Each control rod on our model glider ends in a small nylon fork. We need the pin that joins the fork to a horn or servo arm. It must push in by hand, hold in flight and come out again for adjustment.

Measured from the fork's outer face: the first jaw runs from 0 to 1.3 mm and has a 1.45 mm eye. The gap runs to 3.3 mm and takes a horn or arm with a 1.6 mm hole. The second jaw runs to 4.6 mm. Its eye is 1.2 mm, slit so that it can spread, and from 0.5 mm inside the jaw it opens outward at 45° to 1.8 mm. The joint swings constantly and carries up to 16.7 N across the pin. Damp grass is normal. Eight per aircraft, so 160,000 a year.

At 160,000 a year, a pin this small is best headed from wire. Stainless 304 stands the damp.

The shank is 1.5 mm. It grips in the 1.45 mm eye and turns freely in the 1.6 mm hole. A head 2.4 mm across and 0.5 mm thick stops it on the first jaw.

In the second jaw a rolled neck, 1.2 mm across and 0.7 mm long, sits in the slit eye. Behind it a 1.5 mm barb rests on the 45° cone. The cone lets the barb spread the jaw again when the pin is pushed back, so the fork can be reopened. The tip tapers to 1.0 mm to enter the 1.2 mm eye.

Strength is ample. Half of 16.7 N across the neck's 1.13 mm² is 7 MPa. The size comes from handling and from the eyes.

The part in OpenSCAD (millimetres):

```openscad
// Clevis pin. z = 0 lies under its head.

$fn = 96;

clevis_gap = 2;
clevis_d = 4.6;

pin_d = 1.5;
pin_neck_d = 1.2;
pin_neck_l = 0.7;
pin_head_d = 2.4;
pin_head_t = 0.5;
pin_barb = 1;

// from and to, under the head
neck_start = (clevis_d + clevis_gap) / 2 - 0.03;
neck_end = neck_start + pin_neck_l;

module clevis_pin() {
    rotate_extrude()
        polygon([
            [0, -pin_head_t],
            [pin_head_d / 2, -pin_head_t],
            [pin_head_d / 2, 0],
            [pin_d / 2, 0],
            [pin_d / 2, neck_start],
            [pin_neck_d / 2, neck_start],
            [pin_neck_d / 2, neck_end],
            [pin_d / 2, neck_end],
            [pin_d / 2, neck_end + 0.3],
            [pin_neck_d / 2 - 0.1, neck_end + pin_barb],
            [0, neck_end + pin_barb]
        ]);
}

clevis_pin();
```
